This part closes the lower end of a drone's tubular body. Datum is the underside of the sleeve above, which has a 70 mm opening in a 3 mm floor, with a 6.4 mm wide notch at 135° to set the angle.

A metal fitting is drawn up from below. Its 36 mm flange stops 30 mm under the datum, and its 16 mm stem rises 22 mm from there, with flats on the upper 12 mm. A wave spring, 24 mm outside, 18 mm inside and 4.5 mm high when fitted, must press this part upward with 200 N from the flange. At -35°, 16 mm under the datum, an M4 screw must reach a flat of the stem and lock it. Below it, 25.5 mm under the datum, a 2.2 mm tapping screw holds a tether. Air from the battery space needs a way out. Folded legs pass 54 mm from the axis. 200 a year.

The cap is a cup 30 mm high, 85 mm across at the sleeve and 72 mm at its foot, well inside the folded legs. A 69.6 mm spigot, 3 mm high, centres it in the opening, and a 6 mm key fills the notch.

The middle carries the load. A 28 mm boss guides the stem in a 16.4 mm bore, and a pocket under it, 24.6 mm wide and 4.5 mm deep, takes the spring, so the flange just reaches the cap's underside. A radial boss holds a heat-set M4 insert and leads the lock screw to the flat. The insert's hole is 5.6 mm wide, as the usual M4 insert needs: in a 5 mm hole, 0.6 mm tighter, it wouldn't start squarely. The 12 mm boss keeps 3.2 mm of wall round the hole, and the insert is bought to suit it. A vent 18 mm wide opens in the side. Three ribs and a small boss for a tether screw stand on the outside.

The side holes and the vent would need slides in a mould. For 200 a year I sinter it in PA12, with no tool.

CAD program (build123d, mm):

```python
"""Bottom cap. z = 0 is its underside, 30 mm under the brief's datum, and z points up; SLEEVE_Z, BASE_Z and LOCK_Z are heights in the whole drone, of which only the differences count here."""

import math
from build123d import *

LEAD = -0.6  # lead-in of seats and spigots
UP = (Align.CENTER, Align.CENTER, Align.MIN)
DOWN = (Align.CENTER, Align.CENTER, Align.MAX)
SLEEVE_Z = 108
BASE_Z = 78
KEY_ANGLE = 135
KEY_W = 6
EYELET_PILOT = 1.7
SLEEVE_FLOOR = 3
SLEEVE_HOLE = 70
BASE_D, BASE_FOOT_D, BASE_SIDE, BASE_BOSS_D, BASE_WALL = 85, 72, 11, 28, 3
BASE_RIBS, BASE_VENT_ANGLE, LOCK_ANGLE, LOCK_Z, LOCK_R = (-125, -5, 115), -78, -35, 92, 41.5
FITTING_STEM = (16, 22)
CAP_SPRING = (18, 24, 4.5)  # 9 long when free: it keeps 150 N on the plastic shells as they creep or cool


def polar(radius, angle, z=0):
    return Vector(radius * math.cos(math.radians(angle)), radius * math.sin(math.radians(angle)), z)


def radial(angle, radius, z=0):
    """A place on a cylinder: its z points outward, its y up."""
    return Location(Plane(polar(radius, angle, z), x_dir=polar(1, angle + 90), z_dir=polar(1, angle)))


def half_section(*corners):
    """The sketch of a turned piece through corners (diameter, z, edge); a positive edge is a radius, a negative one a chamfer."""
    with BuildSketch(Plane.XZ) as sketch:
        Polygon(*[(d / 2, z) for d, z, *_ in corners], align=None)
        for d, z, edge in (corner for corner in corners if len(corner) == 3):
            vertex = sketch.vertices().sort_by_distance((d / 2, z, 0))[0]
            fillet(vertex, edge) if edge > 0 else chamfer(vertex, -edge)
    return sketch.sketch


CAP_KEY = Rot(0, 0, KEY_ANGLE) * Pos(SLEEVE_HOLE / 2, 0)
LOCK_PLACE = radial(LOCK_ANGLE, LOCK_R, LOCK_Z - BASE_Z)
TETHER_PLACE = radial(LOCK_ANGLE, BASE_FOOT_D / 2 + 3, 4.5)

height, bore, spigot = SLEEVE_Z - BASE_Z, FITTING_STEM[0] + 0.4, SLEEVE_HOLE - 0.4
with BuildPart() as part:
    outside = [(BASE_FOOT_D, 0, 3), (BASE_D - 5, height - BASE_SIDE), (BASE_D, height - BASE_SIDE, 1.5), (BASE_D, height), (spigot, height), (spigot, height + SLEEVE_FLOOR, LEAD)]
    inside = [(spigot - 2 * BASE_WALL, height + SLEEVE_FLOOR), (spigot - 2 * BASE_WALL, 2 * BASE_WALL, 3), (BASE_BOSS_D, 2 * BASE_WALL, 3), (BASE_BOSS_D, FITTING_STEM[1]), (bore, FITTING_STEM[1])]
    pocket = [(bore, CAP_SPRING[2]), (CAP_SPRING[1] + 0.6, CAP_SPRING[2]), (CAP_SPRING[1] + 0.6, 0, LEAD)]
    revolve(half_section(*pocket, *outside, *inside), Axis.Z)
    with Locations(CAP_KEY * Pos(0, 0, height)):
        Box(KEY_W, KEY_W, SLEEVE_FLOOR, align=UP)
    for turn in BASE_RIBS:
        with BuildSketch(Plane(polar(0, 0), x_dir=polar(1, turn), z_dir=polar(1, turn - 90))):
            Polygon((BASE_FOOT_D / 2 - 2, 3), (BASE_FOOT_D / 2 + 3.5, 3), (BASE_D / 2 + 0.6, height - BASE_SIDE), (BASE_D / 2 + 0.6, height), (BASE_FOOT_D / 2 + 1, height), align=None)
        extrude(amount=5, both=True)
    with Locations(LOCK_PLACE):
        Cylinder(6, LOCK_R - BASE_BOSS_D / 2 + 2, align=DOWN)
        Hole(2.8, 9)  # for the usual heat-set M4 insert
        Hole(2.15, LOCK_R)
    with Locations(TETHER_PLACE):
        Cylinder(3.5, 6, align=DOWN)
        Hole(EYELET_PILOT / 2, 7)
    with BuildSketch(Plane(radial(BASE_VENT_ANGLE, BASE_D / 2, height - 5))):
        Ellipse(9, 6)
        Rectangle(20, 10, align=(Align.CENTER, Align.MIN), mode=Mode.SUBTRACT)
    extrude(amount=-13, mode=Mode.SUBTRACT)

result = part.part
```
